- Closes the round opening of an oil-filled gear drum on a drive wheel unit, and is taken off to reach the gears.
- Measured from the drum's flat seat: the drum is about 166 across there, with a register bore of 143, 2.5 deep.
- Round the register is a ring groove, 2.1 wide and 1.15 deep, for an O-ring of 1.5 cord.
- Six M5 tapped holes, 9.5 deep, on a 156 circle. The screws are M5 x 12 hexagon screws with captive 10 mm washers.
- A shaft end comes within 1 mm of the seat's plane at the middle.
- No load but the oil's own weight and knocks. Mopped floors.
- 2,000 a year, and the unit's mass counts.

With hardly any load, the cover can be light: aluminium A356, gravity die cast, then turned on both sides and painted.

It is a disc of 166 x 6, as wide as the drum. A rim of 142.9 x 2.2 centres it in the 143 bore. The flat face outside that rim presses the O-ring from 1.5 down to 1.15, a squeeze of 23%, and lies inside the screws, so oil doesn't reach their holes.

The inside is dished 2 mm past the seat's plane. That keeps nearly 3 mm from the shaft end and leaves 4 mm of metal.

At each screw a notch 14 wide is cut in from the edge, leaving 3 under the washer. The heads then stand only 1.5 above the face, and the M5 x 12 still reaches 8 mm into the drum. The notches' edges are drawn sharp and a hand meets them, so they must be broken by 0.4 after cutting.

The part in build123d (millimetres):

```python
"""Side cover."""

from math import cos, pi, sin
from build123d import *

lead_in = 0.5
edge_break = 0.4  # on the disc's outer edge, at the seat
cover_d = 166
cover_t = 6
cover_circle = 156
cover_count = 6
cover_hole = 5.5
cover_seat = 3
cover_notch = 14
register_d = 143
register_h = 2.2
dish_d = 134
dish_h = 2


def polar(radius, angle):
    return radius * cos(angle), radius * sin(angle)


def half_section(points, rounds=()):
    """The half section of a turned piece from (radius, z) corners; rounds: (radius, z, fillet radius)."""
    with BuildSketch(Plane.XZ) as section:
        Polygon(*points, align=None)
        for r, z, radius in rounds:
            fillet(section.vertices().sort_by_distance((r, z, 0))[0], radius)
    return section.sketch


def cover_screws():
    return [polar(cover_circle / 2, 2 * pi * k / cover_count) for k in range(cover_count)]


def cover_outline():
    radius, spigot, dish = cover_d / 2, register_d / 2 - 0.05, dish_d / 2
    return [(0, dish_h), (dish - 2, dish_h), (dish, -register_h), (spigot - 0.3, -register_h), (spigot, 0.3 - register_h), (spigot, 0), (radius - edge_break, 0), (radius, edge_break),
            (radius, cover_t - lead_in), (radius - lead_in, cover_t), (0, cover_t)]


with BuildPart() as cover:
    revolve(half_section(cover_outline()))
    with BuildSketch(Plane.XY.offset(cover_seat)):
        with PolarLocations(cover_circle / 2 + cover_notch / 2, cover_count):
            SlotCenterToCenter(cover_notch, cover_notch)
    extrude(amount=cover_t, mode=Mode.SUBTRACT)
    with Locations(*cover_screws()):
        Hole(cover_hole / 2)

result = cover.part
```
